The dirt bin of a robot vacuum lifts out upward and is tipped out by hand. Design its lid. Heights are from the bin's rim, distances forward from its rear edge, sideways from its middle.

- Bin: 180 × 56 mm outside, corners of 3 mm radius, walls 1.8 mm.
- A foam ring, 3 mm thick and 4 mm high, seals inside the bin's wall and is to be pressed to 2.1 mm. It also holds the lid, with about 30 N.
- A filter stands inside, its top 5.2 mm below the rim, from 59.8 mm left to 39.8 mm right. The lid must press its front face, 14.8 mm forward, back onto its seal.
- The robot's latch reaches 1.6 mm over the rear edge, 1.8 mm above the rim. Elsewhere 3 mm are free above.
- The owner lifts the full bin by this lid, and should see the dirt.
- Pressure inside: down to 20 kPa below the room's.
- 300,000 a year.

The owner should see the dirt, so the lid is clear PC, injection moulded. The plate is 1.6 mm thick, which passes under the latch with 0.2 mm to spare. At 20 kPa it spans 52 mm: 0.75 × 0.02 × 52² / 1.6² = 16 MPa, well within PC's strength.

A skirt 5 mm deep and 1.5 mm thick carries the foam ring. It stands 3.9 mm inside the bin's outside; less the 1.8 mm wall, that leaves the 2.1 mm asked for.

Little height is free above the lid, so a raised handle can't fit. Two finger wells, 9 mm deep, sink into the bin instead. They leave a bridge about 21 mm wide, which thumb and finger pinch. Their sides slope by 8°, so they leave the mould easily.

Two tabs reach 10.2 mm down in front of the filter. Their tips are ramped, so closing the lid pushes the filter's top back onto its seal. Without draft, the left and right sides of each tab would drag in the mould over these 10.2 mm. So each side leans in by 1°, which narrows the tab from 2.4 mm at the plate to 2.0 mm at the tip.

CAD program (build123d, mm):

```python
"""Bin lid, drawn at its place in the robot: x to the right, y forward, z up.

The bin's rim lies at z = 74, its rear edge at y = -91 and its middle at x = 0.
"""

import math
from build123d import *

THIN = 1.6
DRAFT = 0.6


def both(*points):
    """The points and their mirror images on the left."""
    return [(side * x, y) for x, y in points for side in (1, -1)]


PLATE = 21
FLOOR = PLATE + 3
BIN, BIN_TOP = (-90, 90, -91, -35), 74
OUTLET = (-55, 35, 29, 44)  # x and z of the way from the filter to the fan
ADD, CUT = Mode.ADD, Mode.SUBTRACT


def polygon(points, r=0):
    area = sum(a[0] * b[1] - b[0] * a[1] for a, b in zip(points, [*points[1:], points[0]]))
    with BuildSketch() as sketch:
        Polygon(*(points if area > 0 else points[::-1]), align=None)
        if r:
            fillet(sketch.vertices(), r)
    return sketch.sketch


def rect(x0, x1, y0, y1, r=0, grow=0):
    (x0, x1), (y0, y1) = sorted((x0, x1)), sorted((y0, y1))
    return polygon([(x0 - grow, y0 - grow), (x1 + grow, y0 - grow), (x1 + grow, y1 + grow), (x0 - grow, y1 + grow)], r)


def rects(points, w, h, r=0):
    return [rect(x - w / 2, x + w / 2, y - h / 2, y + h / 2, r) for x, y in points]


def inset(sketch, by):
    with BuildSketch() as smaller:
        add(sketch)
        offset(amount=-by, kind=Kind.INTERSECTION)
    return smaller.sketch


def raised(sketches, start, end, draft=DRAFT, mode=ADD, plane=Plane.XY):
    """Extrudes from start to end along the plane's normal; the sides lean in toward the end."""
    faces = [face for sketch in (sketches if isinstance(sketches, list) else [sketches]) for face in sketch.faces()]
    faces = [face if face.normal_at().Z * (end - start) > 0 else -face for face in faces]
    return extrude([face.moved(plane.offset(start).location) for face in faces], abs(end - start), taper=draft, mode=mode)


def sunk(sketches, start, end, draft=DRAFT, plane=Plane.XY):
    return raised(sketches, start, end, draft, CUT, plane)


SIDEWAYS = Plane.YZ  # sketches in (y, z), along x


def across(sketch, x0, x1, mode=ADD):
    return raised(sketch, x0, x1, 0, mode, SIDEWAYS)


FILTER_Y = (BIN[2] + 5.2, BIN[2] + 15.2)
FILTER = (OUTLET[0] - 4.8, OUTLET[1] + 4.8, FLOOR + 1.8, BIN_TOP - 5.2)  # x and z

with BuildPart() as part:
    raised(rect(*BIN, 3), BIN_TOP, BIN_TOP + THIN, 0)
    raised(rect(*BIN, 1.5, -3.9), BIN_TOP, BIN_TOP - 5)
    sunk(rect(*BIN, 0.5, -5.4), BIN_TOP - 5, BIN_TOP)
    face = FILTER_Y[1] - 0.4
    for x in OUTLET[:2]:  # ramped tabs press the filter's top onto its seal
        with BuildPart(mode=Mode.PRIVATE) as tab:
            across(polygon([(face - 0.1, BIN_TOP), (face, FILTER[3] - 2), (face + 1.2, FILTER[3] - 5), (face + 2.2, FILTER[3] - 5), (face + 2.4, BIN_TOP)]), x - math.copysign(6, x), x - math.copysign(10.4, x))
            raised(rect(x - math.copysign(7, x), x - math.copysign(9.4, x), face - 5, face + 5), BIN_TOP, FILTER[3] - 5, 1, Mode.INTERSECT)  # draft on the left and right sides
        add(tab.part)
    grips = rects(both((22, -56)), 26, 22, 6)
    raised(grips, BIN_TOP, BIN_TOP - 9, 8)
    sunk([inset(grip, THIN - 0.2) for grip in grips], BIN_TOP + THIN, BIN_TOP - 9 + THIN, 8)

result = part.part
```
